- Outer skirt of a 13 kg robotic mower: it covers the chassis, keeps feet from the blades and takes the knocks.
- Datum: ground under the drive axle; x forward, z up, in mm.
- It hangs from a separate roof panel, joined along its upper edge, and floats with it: 10 back, 6 forward, 6 up. Fixing points are free.
- Drive wheels: 230 diameter, inner faces at y ±178, axle at z 115.
- Carrying handle: top at z 111, x −144 to −132, y ±71. Rising, it must lift the shell's tail after 1.5 mm.
- Dock tongue: 65 × 8, centred at z 138, enters the nose up to 10 off sideways and 4 in height.
- Two rubber buffers push inside the nose at y ±75, z 104 to 124, in a 1.2 J collision.
- A separate bumper is screwed on under the nose.
- Full sun and rain, 20,000 a year. At most 730 long and 520 wide.

Sun and knocks decide the material: ASA, moulded with a 3.5 mm skin. The shell is a ring without a roof, and one gate would not fill it. A sprue in the opening feeds four legs that come down to the ledge under the roof panel. They are drilled off there, and the panel hides the marks.

The roof panel lies in a rebate along the upper edge. Thirteen screws come up through cupped bosses, so no head shows.

Each wheel arch keeps about 6 mm from the tyre even with the shell pushed fully back or forward. Its bevelled edge needs a slide in the mould, and so does the charging slot. The slot narrows from about 108 × 26 to 90 × 18 mm, which guides the tongue and still leaves it the 10 and 4 mm of error.

Seven ribs stiffen the tail. The middle three run down to level feet at z 112.5, right over the handle. Lugs under the nose take the bumper's six screws.

The part in build123d (millimetres):

```python
"""Shell. The trim is the roof panel."""

import math
from functools import cache
from itertools import accumulate
from build123d import *

SKIN = 3.5  # of the shell, and of the roof panel
THIN = 2.5  # lugs and screw cups
DRAFT = 1
GAP = 0.3  # seams between mouldings
BIG_CLEAR = 4.3
SMALL_CLEAR = 3.2


def both(*spots):
    """The spots on the left, then their twins on the right."""
    return [*spots, *((x, -y, *rest) for x, y, *rest in spots if y)]


def polar(radius, angle, x=0.0, y=0.0):
    return x + radius * math.cos(math.radians(angle)), y + radius * math.sin(math.radians(angle))


def slope(angle):
    return math.tan(math.radians(angle))


def pins(d, root, tip, spots=((0, 0),), draft=DRAFT):
    """Upright bosses or core pins, d across at height tip, that widen toward height root."""
    wide = d / 2 + abs(tip - root) * slope(draft)
    way = (0, 0, 1 if tip > root else -1)
    if not draft:
        return [Solid.make_cylinder(d / 2, abs(tip - root), Plane((x, y, root), z_dir=way)) for x, y, *_ in spots]
    return [Solid.make_cone(wide, d / 2, abs(tip - root), Plane((x, y, root), z_dir=way)) for x, y, *_ in spots]


def rounded(corners, grow=0.0):
    """An outline through corners (x, y, radius), anticlockwise, moved outward by grow."""
    edges, ends = [], []
    for before, (x, y, radius), after in zip([corners[-1], *corners], corners, [*corners[1:], corners[0]]):
        here = Vector(x, y)
        a, b = (here - Vector(*before[:2])).normalized(), (Vector(*after[:2]) - here).normalized()
        out_a, out_b = Vector(a.Y, -a.X), Vector(b.Y, -b.X)
        mitre = (out_a + out_b) / (1 + a.dot(b))
        if not radius:
            ends.append([here + mitre * grow] * 2)
            continue
        turn = math.copysign(1, a.cross(b).Z)
        r = max(radius + turn * grow, 0.4)
        centre = here + mitre * (grow - turn * r)
        arc = [centre + way * turn * r for way in (out_a, mitre.normalized(), out_b)]
        edges.append(Edge.make_three_point_arc(*arc))
        ends.append(arc[::2])
    edges += [Edge.make_line(p[1], q[0]) for p, q in zip(ends, ends[1:] + ends[:1]) if (p[1] - q[0]).length > 1e-6]
    return Wire(edges)


def oblong(x0, x1, y0, y1, radius=0.0):
    return [(x1, y0, radius), (x1, y1, radius), (x0, y1, radius), (x0, y0, radius)]


def drafted(corners, root, tip, grow=0.0, draft=DRAFT):
    """The outline at height root, narrowing toward height tip."""
    return Solid.make_loft([Pos(Z=root) * rounded(corners, grow), Pos(Z=tip) * rounded(corners, grow - abs(tip - root) * slope(draft))], ruled=True)


def across(profile, half=300.0):
    """A side profile (x, z), run through the whole width."""
    return Solid.extrude(Face(Wire.make_polygon([(x, -half, z) for x, z in profile])), (0, 2 * half, 0))


def cut(*shapes):
    add(list(shapes), mode=Mode.SUBTRACT)


STATIONS = [
    ((485, 0, 43), 0, (480, 0, 184), (463, 0, 200), (446, 0, 210), (429, 0, 217)),
    ((476, 58, 43), 0, (470, 52, 185), (456, 47, 202), (439, 37, 212), (423, 26, 219)),
    ((453, 117, 43), 0, (444, 109, 187), (434, 97, 207), (419, 75, 217), (404, 52, 223)),
    ((419, 165, 43), 0, (411, 152, 191), (402, 136, 212), (390, 104, 222), (378, 71, 228)),
    ((378, 200, 43), 0, (375, 181, 195), (366, 155, 215), (357, 121, 226), (349, 84, 233)),
    ((335, 215, 43), 0, (333, 194, 198), (328, 160, 216), (322, 129, 228), (317, 93, 237)),
    ((285, 217, 43), 3, (284, 193, 197), (284, 153, 217), (282, 130, 228), (281, 97, 241)),
    ((238, 214, 43), 7, (238, 189, 192), (238, 147, 220), (240, 131, 227), (244, 96, 243)),
    ((195, 215, 43), 8, (195, 194, 186), (195, 155, 225), (198, 129, 230), (206, 91, 245)),
    ((163, 221, 43), 7, (163, 206, 182), (163, 171, 231), (165, 121, 234), (172, 85, 247)),
    ((138, 231, 43), 3, (136, 221, 184), (133, 181, 239), (134, 113, 239), (140, 81, 250)),
    ((110, 232, 50), 2, (108, 221, 208), (103, 185, 251), (103, 106, 244), (108, 80, 252)),
    ((70, 230, 70), 1, (68, 218, 240), (62, 183, 271), (64, 99, 250), (70, 79, 255)),
    ((20, 229, 90), 1, (20, 216, 258), (15, 177, 283), (20, 93, 255), (30, 79, 258)),
    ((-30, 228, 105), 1, (-30, 214, 257), (-30, 170, 278), (-22, 90, 258), (-5, 78, 260)),
    ((-82, 226, 111), 2, (-76, 208, 243), (-68, 164, 268), (-52, 87, 258), (-28, 74, 261)),
    ((-130, 219, 111), 3, (-112, 192, 236), (-92, 156, 262), (-72, 85, 257), (-42, 67, 261)),
    ((-156, 193, 111), 4, (-133, 169, 242), (-103, 140, 260), (-84, 79, 256), (-51, 57, 261)),
    ((-162, 140, 111), 5, (-142, 128, 251), (-105, 115, 260), (-88, 66, 256), (-56, 43, 261)),
    ((-163, 75, 111), 5, (-144, 70, 245), (-102, 70, 254), (-87, 40, 257), (-58, 24, 260)),
    ((-163, 0, 111), 5, (-145, 0, 244), (-103, 0, 254), (-86, 0, 257), (-59, 0, 260)),
]
FOOT, FLARE, SHOULDER, SEAM, VALLEY, OPENING = ([Vector(v) if isinstance(v, tuple) else v for v in column] for column in zip(*STATIONS))
SHOULDER_CROWN = [1, 1, 1, 1, 1, 1, 0, -1, -1, 0, 1, 2, 3, 3, 3, 3, 3, 3, 2, 1, 1]  # how far the band above the shoulder bulges
WALL_CROWN = 0.2  # and the wall below it
HUMP_CREST = [0.4] * 8 + [0.5, 1, 2, 3.5, 5, 6, 6, 5, 4, 3, 2, 0.6, 0.4]  # the same for the trim, near its seam
HUMP_FLANK = [0.4] * 8 + [0.2, 0, -0.5, -1, -1.5, -1.5, -1, -0.5, 0, 0.3, 0.5, 0.5, 0.4]  # and near its valley
ARCH = [(136, 50), (134, 86), (129, 138), (111, 183), (83, 217), (47, 240), (6, 249), (-36, 245), (-74, 228), (-101, 196), (-119, 158), (-127, 130)]
ARCH_TAIL = [(-133, 121), (-146, 115), (-152, 108)]
ARCH_CORNER, ARCH_BEVEL = 7, (8, 2.2)  # radius of the skirt's corner; width and depth of the bevel round the arch
TAIL_RIBS, TAIL_RIB_PITCH, TAIL_RIB_X, TAIL_RIB_FOOT, TAIL_RIB_KNEE = 7, 47.5, -134.7, 112.5, 140  # inside the tail; the handle lifts the middle three
NOSE_HEM = 84
TOOTH_PITCH = 14.6
SLOT_Z, SLOT_W, SLOT_H, SLOT_BEVEL = 138, 108, 26, (9, 4)  # charging slot; its bevel goes through most of the wall, so that the core draws
TRIM_SCREW_STATIONS, TRIM_BOSS, TRIM_CUP = (1, 3, 6, 9, 13, 16, 20), 16, 10
GATE_STATIONS, GATE_NOTCH, GATE_LEAN = (8, 14), 6, 4  # notches where the gates are drilled off
BUMPER_SCREW_Y = (4 * TOOTH_PITCH, 150, 211)
UP = Vector(0, 0, 1)
STEPS = [0, *accumulate(((a - b).length + (c - d).length) / 2 for a, b, c, d in zip(SHOULDER, SHOULDER[1:], SEAM, SEAM[1:]))]


def curve(ring):
    """The left half of a ring of stations, square to the middle plane at both ends."""
    ends = [(0, ring[1].Y / STEPS[1], 0), (0, -ring[-2].Y / (STEPS[-1] - STEPS[-2]), 0)]
    return Edge.make_spline(ring, tangents=ends, parameters=STEPS, scale=False)


def runs(ring):
    spline = curve(ring)
    return [spline.tangent_at(p) for p in ring]


def between(a, b, share, bulge=None):
    """A ring part of the way from ring a to ring b, lifted off their chord by bulge."""
    ring = [p + (q - p) * share for p, q in zip(a, b)]
    return [p + t.cross(q - o).normalized() * lift for p, t, o, q, lift in zip(ring, runs(ring), a, b, bulge)] if bulge else ring


def toward(a, b, distance):
    return [p + (q - p).normalized() * distance for p, q in zip(a, b)]


def shifted(ring, out=0.0, up=0.0):
    outs = out if isinstance(out, list) else [out] * len(ring)
    return [p + t.cross(UP).normalized() * o + UP * up for p, t, o in zip(ring, runs(ring), outs)]


def inset(before, ring, after, depth):
    """The ring moved into the wall, square to the bands on both sides of it."""
    moved = []
    for o, p, q, t in zip(before, ring, after, runs(ring)):
        normals = [t.cross(way).normalized() for way in (p - o, q - p) if way.length]
        moved.append(p - (normals[0] + normals[-1]) * (depth / (1 + normals[0].dot(normals[-1]))))
    return moved


def insets(rings, depth):
    return [inset(a, b, c, depth) for a, b, c in zip([rings[0], *rings], rings, [*rings[1:], rings[-1]])]


def skinned(*bands):
    """The solid that these bands of rings enclose. Two rings give a ruled band, more a smooth one."""
    left = [face for band in bands for face in Shell.make_loft([Wire(curve(ring)) for ring in band], ruled=len(band) == 2).faces()]
    body = Solid(Shell([*left, *(face.mirror(Plane.XZ) for face in left)]))
    return body if body.volume > 0 else Solid(body.wrapped.Complemented())


def ruled(*rings):
    return [[a, b] for a, b in zip(rings, rings[1:])]


@cache
def wall_at(z):
    """The ring of the shell's side wall at a height, without its flare."""
    base = shifted(FOOT, [-f for f in FLARE])
    return [p + (q - p) * ((z - p.Z) / (q.Z - p.Z)) for p, q in zip(base, SHOULDER)]


@cache
def shell_rings():
    """Outside of the shell from the foot up: hem, flare, wall, rounded shoulder, and the band up to the seam."""
    base = shifted(FOOT, [-f for f in FLARE])
    hem = shifted(toward(base, SHOULDER, 4), FLARE)
    knee = shifted(toward(base, SHOULDER, 14), [0.3 * f for f in FLARE])
    band = between(SHOULDER, SEAM, 0.5, SHOULDER_CROWN)
    below, above = toward(SHOULDER, base, 4.5), toward(SHOULDER, band, 4.5)
    crease = between(between(below, above, 0.5), SHOULDER, 0.5)
    low = toward(base, SHOULDER, 34)
    wall = [between(low, below, k / 5, [WALL_CROWN * k * (5 - k) / 6] * len(low)) for k in range(6)]
    return [FOOT, hem, knee, *wall, crease, above, band, between(SEAM, band, 0.3, [-0.1 * c for c in SHOULDER_CROWN]), SEAM]


@cache
def trim_rings():
    """Top of the trim from the seam inward: hump, valley crease, and the band round the opening."""
    crest, flank = between(SEAM, VALLEY, 0.3, HUMP_CREST), between(SEAM, VALLEY, 0.68, HUMP_FLANK)
    return [shifted(SEAM, -GAP), crest, flank, VALLEY, between(VALLEY, OPENING, 0.5, [0.5] * len(SEAM)), OPENING]


def under_seam(inward, depth):
    """A ring plumb under the trim's edge, so far in from the seam and so far under the trim's top."""
    edge, crest = trim_rings()[:2]
    normals = [t.cross(q - p).normalized() for p, q, t in zip(edge, crest, runs(edge))]
    return [q - UP * ((depth + n.dot(q - p)) / n.Z) for p, q, n in zip(SEAM, shifted(SEAM, -inward), normals)]


@cache
def trim_screws():
    spots = under_seam(12, 0)
    return both(*((round(spots[k].X), round(spots[k].Y), round(spots[k].Z) - TRIM_BOSS) for k in TRIM_SCREW_STATIONS))


def on_nose(ring, y):
    """The point of a ring's front part that lies y from the middle, and the way out of the ring there."""
    line, low, high = curve(ring), 0.0, 0.29
    for _ in range(24):
        mid = (low + high) / 2
        low, high = (mid, high) if (line @ mid).Y < abs(y) else (low, mid)
    flip = lambda v: Vector(v.X, math.copysign(v.Y, y), v.Z)
    return flip(line @ mid), flip((line % mid).cross(UP).normalized())


def on_tail(ring, y):
    """The point of a ring's rear part that lies y from the middle."""
    line, low, high = curve(ring), 0.75, 1.0
    for _ in range(24):
        mid = (low + high) / 2
        low, high = (mid, high) if (line @ mid).Y > abs(y) else (low, mid)
    return line @ mid


def tail_ribs():
    middle, ribs = insets(shell_rings(), SKIN / 2), []
    for k in range(TAIL_RIBS):
        y = (k - (TAIL_RIBS - 1) / 2) * TAIL_RIB_PITCH
        back = [(p.X, p.Z) for p in (on_tail(ring, y) for ring in middle[1:12])]
        (x0, z0), (x1, z1) = back[-2:]
        edge = lambda z: (TAIL_RIB_X + (z - TAIL_RIB_FOOT) * slope(0.7), z)
        roof = edge(z0 + (z1 - z0) * (edge(z0)[0] - x0) / (x1 - x0))
        profile = [(back[0][0], TAIL_RIB_FOOT), *(p for p in back if p[0] < roof[0] - 0.5), roof, edge(TAIL_RIB_FOOT if abs(y) < 60 else TAIL_RIB_KNEE)]
        ribs.append(across(profile) & drafted(oblong(-170, -120, y - 2, y + 2), 260, TAIL_RIB_FOOT - 1, 0.15, 0.5))
    return ribs


@cache
def bumper_screws():
    spots = [on_nose(shifted(wall_at(NOSE_HEM), 4.6), y)[0] for y in BUMPER_SCREW_Y]
    return both(*((round(p.X, 1), round(p.Y, 1)) for p in spots))


@cache
def slot_funnel():
    """The charging slot, which narrows inward and follows the nose's curve."""
    nose = lambda y, z: on_nose(wall_at(SLOT_Z), y)[0].X + (z - SLOT_Z) * (wall_at(SLOT_Z + 1)[0].X - wall_at(SLOT_Z)[0].X)

    def mouth(share, x):
        """The outline so much of the bevel further in, at x(y, z)."""
        w, h = (size / 2 - share * bevel for size, bevel in zip((SLOT_W, SLOT_H), SLOT_BEVEL))
        flat = rounded(oblong(-w, w, SLOT_Z - h, SLOT_Z + h, 3)).order_edges()
        return Wire([Edge.make_spline([(x(p.X, p.Y), p.X, p.Y) for p in edge.positions([k / 6 for k in range(7)])]) for edge in flat])

    x = wall_at(SLOT_Z)[0].X
    return Solid.make_loft([mouth(-0.4, lambda y, z: x + 8), mouth(-0.15, lambda y, z: nose(y, z) + 0.5), mouth(1, lambda y, z: nose(y, z) - 2.6), mouth(1.2, lambda y, z: x - 22)], ruled=True)


@cache
def shell_blank():
    """The shell before its charging slot and the bevels of its arches."""
    out = shell_rings()
    room, ways = insets(out, SKIN), [t.cross(UP).normalized() for t in runs(SEAM)]
    outside = lambda p, k: (p - SEAM[k]).dot(ways[k])  # how far a point lies outside the seam
    room[0] = shifted(FOOT, -SKIN)
    room[-2:] = [[p + (q - p) * ((3.2 - outside(p, k)) / (outside(q, k) - outside(p, k))) for k, (p, q) in enumerate(zip(room[-1], room[-3]))]]
    step, ledge = under_seam(0.3, SKIN + 0.2), under_seam(8, SKIN + 0.2)  # the rebate that the trim lies in
    lip, root = shifted(ledge, 0.3, -SKIN - 0.9), shifted(step, 1.9, -SKIN + 0.1)
    near, far = under_seam(2.2, SKIN + 1.2), under_seam(21.5, SKIN + 4.2)
    relief = [shifted(near, 1, 22), near, far, shifted(far, 0, 30)]
    arch = [Edge.make_spline([(x, -300, z) for x, z in line]) for line in (ARCH, [ARCH[-1], *ARCH_TAIL])]
    x, z = ARCH[0]
    arch.append(Edge.make_three_point_arc(*((x + ARCH_CORNER + u, -300, z + v) for u, v in (polar(ARCH_CORNER + 0.3 * k, 180 + 42 * k) for k in range(3)))))
    arch += Wire.make_polygon([arch[1] @ 1, (ARCH_TAIL[-1][0], -300, 30), ((arch[2] @ 1).X, -300, 30), arch[2] @ 1], close=False).edges()
    bands = lambda rings: [rings[0:2], rings[1:4], rings[3:9], rings[8:11], rings[10:]]
    with BuildPart() as shell:
        add(skinned(*bands(out), *ruled(SEAM, step, ledge, lip, root, room[-1]), *bands(room[:-1]), room[-2:], [room[0], FOOT]))
        for x, y in bumper_screws():  # lugs for the bumper
            way = on_nose(wall_at(NOSE_HEM), y)[1]
            add(Location((x, y, 0), math.degrees(math.atan2(way.Y, way.X))) * drafted(oblong(-6.6, 3.1, -3.9, 3.9, 1), NOSE_HEM - 1, NOSE_HEM + THIN, draft=2))
        cut(Solid.extrude(Face(Wire(arch)), (0, 600, 0)), across([(305, 30), (312, 70), (324, NOSE_HEM), (520, NOSE_HEM), (520, 30)]))
        add(tail_ribs())  # their level feet reach into the arch's outline, over the handle
        cut(*pins(SMALL_CLEAR, NOSE_HEM + 4, NOSE_HEM - 1, bumper_screws()))
        add([pins(TRIM_CUP + 2 * THIN, z + TRIM_BOSS + 2, z - THIN, [(x, y)])[0] for x, y, z in trim_screws()])
        cut(skinned(*ruled(*relief, relief[0])))
        cut(*(pins(TRIM_CUP, z + 30, z, [(x, y)])[0] for x, y, z in trim_screws()))
        cut(*(pins(BIG_CLEAR, z + 1, z - 4, [(x, y)])[0] for x, y, z in trim_screws()))
    return shell.part


@cache
def arch_bevels():
    """What the bevels round the two wheel arches take away."""
    (wide, deep), line, sections = ARCH_BEVEL, Edge.make_spline([(x, 0, z) for x, z in ARCH]), []
    skin = lambda p: max((hit for hit, _ in shell_blank().find_intersection_points(Axis(p, (0, 1, 0)))), key=lambda hit: hit.Y)
    for k in range(25):
        edge, away = line @ (k / 24), (line % (k / 24)).cross(Vector(0, -1, 0))
        low, high = skin(edge + away) - Vector(0, deep if 0 < k < 24 else -0.3, 0), skin(edge + away * wide) + Vector(0, 0 if 0 < k < 24 else 0.3, 0)
        a, b = low - (high - low) * 0.4, low + (high - low) * 1.6
        sections.append(Wire.make_polygon([a, b, (b.X, 300, b.Z), (a.X, 300, a.Z)]))
    left = Solid.make_loft(sections)
    return [left, left.mirror(Plane.XZ)]


def gate_places():
    """Where the shell's gates meet its ledge, under the trim; x points inward, and z leans inward."""
    spots, ways = under_seam(9.6, SKIN + 2.2), runs(SEAM)
    left = [(spots[k], UP.cross(ways[k]).normalized()) for k in GATE_STATIONS]
    flip = lambda v: Vector(v.X, -v.Y, v.Z)
    return [Plane(p, way - UP * slope(GATE_LEAN), UP + way * slope(GATE_LEAN)) for p, way in (*left, *((flip(p), flip(way)) for p, way in left))]


with BuildPart() as shell:
    add(shell_blank())
    cut(slot_funnel(), *arch_bevels(), *(place * pins(GATE_NOTCH, -8, 8, draft=0)[0] for place in gate_places()))

result = shell.part
```
